Behind a servo motor's housing, one part carries the rear bearing, angle sensor, circuit board and connector. Distances run rearward from the housing joint, angles anticlockwise from the right, seen from behind. The housing has a 63.5 bore, 7 deep, and M3 threads at (±32, ±17); a 28 x 8 bearing, loaded with 69 N across the shaft, lies from −9.5 to −1.5 and slides against a 2 mm high spring. The 36.8 mm sensor starts at 3.5, its 4 mm flange clamped by M2.5 screws at radius 21.5 (60°, 180°, 300°); the board lies at 21.5, on M2.5 screws at radius 26.5 (30°, 150°, 270°). A 4.8 x 13.6 socket passes at radius 24.1, 225°, the winding thermistor's 5 x 2.9 plug at 24.2, 320°; an M4 earth screw stands at 24, 350°. The connector, 25.7 square, sits 35 above the axis at 14.5, with M3 screws on a 28 circle. A cover closes the 62 mm rear opening at 32.8, with M2.5 screws at (±16, ±31). Yearly need: 20,000.

So many seats at fixed distances from one axis belong in one piece, and 20,000 a year pays for a die. It is A380, with the seats, faces and screw holes machined.

A 3 mm web divides the part. In front stand the 63.46 mm spigot with its O-ring groove and a 34 mm hub, which leaves 3 mm round the bearing. The bearing's seat has a groove for an O-ring that keeps the outer ring from creeping. Behind the web are the sensor's 36.85 seat, three clamp bosses, the earth boss and three board posts. A window and a round hole let socket and plug through.

The top is a block 56 wide, for the connector and the cover's upper screws. Its flat ceiling leaves about 8.6 mm of metal for holes drilled 6.6 deep, so they stay blind. Cored corners lighten the block. The side flats are only 28 wide, so that the body screws' heads sit beside them on ears 2.5 thick.

CAD program (CadQuery, mm):

```python
"""Rear shield. z runs rearward from the motor's flange face, so the housing joint lies at 136.5; y is up."""

import math
import cadquery as cq

FRAME, BODY_L = 70, 171.8
HALF = FRAME / 2
ROUND_D, FLAT_W = 69, 41  # a round with four flats
FLANK, EDGE_R, ROOT_R = 1.5, 1.2, 1  # the flats' flanks: draft, edge and root
JOINT_Z = 136.5
STOCK = 0.5  # left on the castings where they are turned
SEAM = 0.3  # the shield's edges are bevelled at both joints
SCOOP_SLOPE = 8
BREAK, LEAD_IN = 0.4, 0.6
REAR_BEARING, REAR_Z = (12, 28, 8, 17.1, 4.8), 127  # 6001
SHAFT_RING_Z = REAR_Z + REAR_BEARING[2]
SPRING_GAP = 2
CREEP_GROOVE_H = 1.25  # a greased O-ring in each seat keeps the outer ring from creeping when the aluminium is hot
REGISTER_D = 63.5
TEETH, FIRST_TOOTH = 12, 240
TOOTH_PITCH = 360 / TEETH
PHASE_AT = (24.1, FIRST_TOOTH - TOOTH_PITCH / 2)
BLOCK_W, SIDE_W, BLOCK_Z, BLOCK_EDGE = 56, 28, JOINT_Z + 0.3, 1
EAR_T, HEAD_ROOM, HEAD_POCKET_L = 2.5, 3.1, 14
BODY_SCREW = (32, 17)
BODY_SCREW_HOLE = 3.4
COVER_T = 2.5
COVER_Z = BODY_L - COVER_T
FIT = 0.04  # comes off each spigot
SPIGOT_L, SPIGOT_BORE = 5.5, 57
CORD_GROOVE_W = 2
CORD_GROOVE_H = 1.2
WEB_Z, WEB_END, WEB_HOLE = 137, 140, 22
HUB_D, SPRING_Z = 34, SHAFT_RING_Z + SPRING_GAP
ROOM_D = (59.8, 61.2)  # the feedback's room at its floor and its mouth
COVER_SEAT_D = 62
COVER_SPIGOT_L = 5
CEILING_Y, CEILING_DRAFT, CEILING_END = 26.5, 0.8, COVER_Z - COVER_SPIGOT_L - STOCK
WINDOW_GAP = 0.7  # round the phase socket, where it stands through the web
LEAD_WAY_AT, LEAD_WAY_D = (24.2, 320), 6.6  # the thermistor's plug passes the web here
WIRE_WAY_D = 17
CORNER_CORE, CORNER_CORE_D, CORNER_CORE_Z = (22.3, 29.3), 7, 140
COVER_SCREW = (16, 31)
COVER_TAP = 6.5
COVER_DRILL = 8.5
RESOLVER_FLANGE = 4
RESOLVER_SEAT_D, SEAT_BOSS_D = 36.85, 41
CLAMP_Z = WEB_END + RESOLVER_FLANGE
HEEL_H = 0.4
SEAT_Z = CLAMP_Z - HEEL_H
CLAMP_R = 21.5
CLAMP_ANGLES = (60, 180, 300)
CLAMP_BOSS_D = 6.4
EARTH_AT = (24, 350)
EARTH_Z = 146.5
EARTH_BOSS_D = 8
POST_R, POST_ANGLES, POST_D, POST_TAP, POST_DRILL = 26.5, (30, 150, 270), 6, 5.5, 7.5
POST_DRAFT = 2
BOARD_Z = 158
PHASE_SOCKET = (4.8, 12.8, 8, 6)
PHASE_SOCKET_W = 13.6
SWIVEL_Z = 151
BASE_CIRCLE = 28
BASE_TAP, BASE_DRILL = 5.6, 6.6
PITCH = {2.5: 0.45, 3: 0.5, 4: 0.7, 5: 0.8}


def tan(angle):
    return math.tan(math.radians(angle))


def polar(r, angle):
    return r * math.cos(math.radians(angle)), r * math.sin(math.radians(angle))


def corners(x, y):
    return [(x, y), (-x, y), (-x, -y), (x, -y)]


def on_four_corners(body):
    return body.mirror("YZ", union=True).mirror("XZ", union=True)


def level(z):
    return cq.Workplane("XY", origin=(0, 0, z))


def placed(tool, workplane, points):
    """Copies of a tool at points of a workplane."""
    shape = tool.val()
    return workplane.pushPoints(points).eachpoint(lambda loc: shape.moved(loc), True)


def rounded(points):
    """A polygon; a third number on a point is that corner's radius."""
    outer = [p[:2] for p in points]
    sketch = cq.Sketch().polygon([*outer, outer[0]])
    for p in points:
        if len(p) == 3:
            sketch = sketch.vertices(cq.selectors.NearestToPointSelector((p[0], p[1], 0))).fillet(p[2]).reset()
    return sketch


def turned(points):
    """Revolves a profile of (radius, z) about the z axis."""
    return cq.Workplane("XZ").placeSketch(rounded(points)).revolve(360, (0, 0, 0), (0, 1, 0))


def tapped(thread, tap, drill):
    """A blind tapped hole, from z = 0 toward -z, with its drill's point."""
    core = (thread - PITCH[thread]) / 2
    return turned([(0, 0), (thread / 2, 0), (thread / 2, -tap), (core, -tap), (core, -drill), (0, -drill - core * tan(20))])


BASE_SCREWS = [polar(BASE_CIRCLE / 2, 45 + 90 * k) for k in range(4)]
CLAMPS = [polar(CLAMP_R, a) for a in CLAMP_ANGLES]
POSTS = [polar(POST_R, a) for a in POST_ANGLES]
EARTH = polar(*EARTH_AT)


def outline(top, side, bottom):
    """The body's section: the round, and flats of these widths."""
    sketch = cq.Sketch().circle(ROUND_D / 2)
    for width, turn in ((top, 0), (side, 90), (bottom, 180), (side, 270)):
        foot = width / 2 + (HALF - 10) * tan(FLANK) * (width < BLOCK_W)
        sketch = sketch.polygon([(-foot, 10), (foot, 10), (width / 2, HALF), (-width / 2, HALF), (-foot, 10)], turn)
    sketch = sketch.clean()
    sketch = sketch.vertices("not (>X or <X or >Y or <Y)").fillet(ROOT_R).reset()
    return sketch.vertices(">X or <X or >Y or <Y").fillet(EDGE_R).reset()


def scoops(points, start, end):
    """Four pockets for screw heads, open to the side, each with a sloping rear wall."""
    x, slope = points[0][0], tan(SCOOP_SLOPE)
    below = (
        cq.Workplane("XZ")
        .polyline([(0, start), (FRAME, start), (FRAME, end + (FRAME - x) * slope), (0, end - x * slope)])
        .close()
        .extrude(FRAME, both=True)
    )
    pocket = level(start).placeSketch(rounded(points)).extrude(end - start + 5).intersect(below)
    return on_four_corners(pocket)


def cast_spigot(d, face, end):
    """A spigot as cast, from the axis over its rounded root to its end, as (radius, z)."""
    r = d / 2 + STOCK
    return [(0, face + STOCK), (r + 1.5, face + STOCK), (r + 1.5, face), (r + STOCK, face, 0.8), (r, end)]


def creep_groove(bearing, z):
    """The O-ring's groove in the middle of a bearing's seat, as (radius, z)."""
    seat, middle = bearing[1] / 2, z + bearing[2] / 2
    return [(r, middle + side * CORD_GROOVE_W / 2) for r, side in ((seat, -1), (seat + CREEP_GROOVE_H, -1), (seat + CREEP_GROOVE_H, 1), (seat, 1))]


def shield_casting():
    x, y = BODY_SCREW
    face, rear, spigot_end = JOINT_Z - STOCK, COVER_Z + STOCK, JOINT_Z - SPIGOT_L - STOCK
    pockets = scoops([(x - HEAD_ROOM, SIDE_W / 2 + 6 * tan(FLANK), 2), (HALF, SIDE_W / 2), (HALF, y + HEAD_ROOM + 0.5), (x - HEAD_ROOM, y + HEAD_ROOM, 2)],
                     JOINT_Z + EAR_T, JOINT_Z + EAR_T + HEAD_POCKET_L)
    seat, bearing, hole = RESOLVER_SEAT_D / 2 - STOCK, REAR_BEARING[1] / 2 - STOCK, WEB_HOLE / 2 - STOCK

    # The core from the rear, with the resolver's seat in its end
    room = turned([(0, WEB_END + STOCK), (seat - 0.35, WEB_END + STOCK, 0.8), (seat, SEAT_Z), (SEAT_BOSS_D / 2, SEAT_Z), (SEAT_BOSS_D / 2 + 0.35, WEB_END, 0.8),
                   (ROOM_D[0] / 2, WEB_END, 1), (ROOM_D[1] / 2, rear), (0, rear)])
    for places, d, top in ((CLAMPS, CLAMP_BOSS_D, SEAT_Z), ([EARTH], EARTH_BOSS_D, EARTH_Z)):
        boss = cq.Workplane(obj=cq.Solid.makeCone(d / 2 + 0.35, d / 2, top - WEB_END))
        room = room.cut(placed(boss, level(WEB_END), places))
    post_l = BOARD_Z - WEB_END + 1
    post_foot = POST_D + 2 * post_l * tan(POST_DRAFT)
    posts = (
        level(WEB_END - 1)
        .polarArray(POST_R + POST_D / 2, POST_ANGLES[0], 360, len(POST_ANGLES))
        .slot2D(POST_D + post_foot, post_foot)
        .extrude(post_l, taper=POST_DRAFT)
    )
    # A flat ceiling gives the connector's screws their depth
    ceiling = (
        cq.Workplane("YZ")
        .polyline([(CEILING_Y - CEILING_DRAFT, WEB_END - 1), (HALF, WEB_END - 1), (HALF, CEILING_END), (CEILING_Y, CEILING_END)])
        .close()
        .extrude(HALF, both=True)
    )
    room = room.cut(posts).cut(ceiling)

    block = (
        level(BLOCK_Z)
        .placeSketch(outline(BLOCK_W, SIDE_W, FLAT_W))
        .extrude(rear - BLOCK_Z)
        .faces("<Z").edges().fillet(BLOCK_EDGE)
        .faces(">Z").edges().chamfer(STOCK + SEAM)
    )
    ears = (
        level(face)
        .placeSketch(outline(FLAT_W, FLAT_W, FLAT_W))
        .extrude(EAR_T + STOCK)
        .faces("<Z").edges().chamfer(STOCK + SEAM)
    )
    casting = block.union(ears).cut(pockets)

    # In front: the spigot, and the hub round the rear bearing
    casting = (
        casting
        .union(turned([*cast_spigot(REGISTER_D, face, spigot_end), (HUB_D / 2 + 2, spigot_end), (HUB_D / 2 + 2, REAR_Z), (0, REAR_Z)]))
        .cut(turned([(SPIGOT_BORE / 2, REAR_Z), (SPIGOT_BORE / 2, spigot_end), (SPIGOT_BORE / 2 - 0.45, WEB_Z, 1), (HUB_D / 2 + 0.5, WEB_Z, 1), (HUB_D / 2, REAR_Z)]))
        .cut(turned([(0, REAR_Z), (bearing, REAR_Z), (bearing - 0.5, SPRING_Z - STOCK, 0.8), (hole, SPRING_Z - STOCK, 0.6), (hole - 0.25, WEB_END + STOCK), (0, WEB_END + STOCK)]))
        .cut(room)
    )
    windows = (
        cq.Sketch()
        .push([polar(*PHASE_AT)])
        .rect(PHASE_SOCKET[0] + 2 * WINDOW_GAP, PHASE_SOCKET_W + 2 * WINDOW_GAP, angle=PHASE_AT[1])
        .reset()
        .vertices()
        .fillet(1.2)
        .reset()
        .push([polar(*LEAD_WAY_AT)])
        .circle(LEAD_WAY_D / 2)
        .reset()
    )
    casting = casting.cut(level(WEB_END + 1).placeSketch(windows).extrude(BLOCK_Z - WEB_END - 1, taper=3))
    corner_core = cq.Workplane(obj=cq.Solid.makeCone(CORNER_CORE_D / 2 - 0.9, CORNER_CORE_D / 2, rear - CORNER_CORE_Z))
    casting = casting.cut(placed(corner_core, level(CORNER_CORE_Z), [(side * CORNER_CORE[0], CORNER_CORE[1]) for side in (1, -1)]))
    wire_way = cq.Solid.makeCone(WIRE_WAY_D / 2 - 0.6, WIRE_WAY_D / 2, HALF - CEILING_Y + 2,
                                 cq.Vector(0, CEILING_Y - 2, SWIVEL_Z), cq.Vector(0, 1, 0))
    return casting.cut(cq.Workplane(obj=wire_way))


def spigot(d, root, length):
    """A spigot's outside from its root to its lead-in, as (radius, z), with the O-ring's groove in the middle."""
    r, middle = (d - FIT) / 2, root - length / 2
    floor = d / 2 - CORD_GROOVE_H
    return [(r, root), (r, middle + CORD_GROOVE_W / 2), (floor, middle + CORD_GROOVE_W / 2), (floor, middle - CORD_GROOVE_W / 2),
            (r, middle - CORD_GROOVE_W / 2), (r, root - length + BREAK), (r - BREAK, root - length)]


casting = shield_casting()
cover_hole, post_hole, base_hole = tapped(2.5, COVER_TAP, COVER_DRILL), tapped(2.5, POST_TAP, POST_DRILL), tapped(3, BASE_TAP, BASE_DRILL)
bearing, seat, cover, end = REAR_BEARING[1] / 2, RESOLVER_SEAT_D / 2, COVER_SEAT_D / 2, JOINT_Z - SPIGOT_L

# From the front, in one chucking: joint face, spigot and the rear bearing's seat
shield = casting.cut(
    turned([(FRAME, JOINT_Z), *spigot(REGISTER_D, JOINT_Z, SPIGOT_L), (SPIGOT_BORE / 2 - 1, end), (SPIGOT_BORE / 2 - 1, REAR_Z), (FRAME, REAR_Z)])
)
shield = shield.cut(
    turned([(0, REAR_Z), (bearing + LEAD_IN, REAR_Z), (bearing, REAR_Z + LEAD_IN), *creep_groove(REAR_BEARING, REAR_Z),
            (bearing, SPRING_Z), (WEB_HOLE / 2, SPRING_Z), (WEB_HOLE / 2, WEB_END),
            # From the rear: the resolver's seat
            (seat, WEB_END), (seat, SEAT_Z - BREAK), (seat + BREAK, SEAT_Z), (0, SEAT_Z)])
)
shield = shield.cut(
    turned([(0, CEILING_END), (cover, CEILING_END), (cover, COVER_Z - 1), (cover + BREAK, COVER_Z),
            (FRAME, COVER_Z), (FRAME, BODY_L), (0, BODY_L)])
)
shield = shield.cut(level(JOINT_Z).pushPoints(corners(*BODY_SCREW)).circle(BODY_SCREW_HOLE / 2).extrude(EAR_T))
for places, thread, top in ((CLAMPS, 2.5, SEAT_Z), ([EARTH], 4, EARTH_Z)):
    shield = shield.cut(level(WEB_Z - 1).pushPoints(places).circle(thread / 2).extrude(top - WEB_Z + 1))
shield = shield.cut(placed(post_hole, level(BOARD_Z), POSTS))
shield = shield.cut(placed(cover_hole, level(COVER_Z), corners(*COVER_SCREW)))
swivel_face = cq.Workplane(cq.Plane(origin=(0, HALF, SWIVEL_Z), xDir=(1, 0, 0), normal=(0, 1, 0)))
shield = shield.cut(placed(base_hole, swivel_face, BASE_SCREWS))

result = shield
```
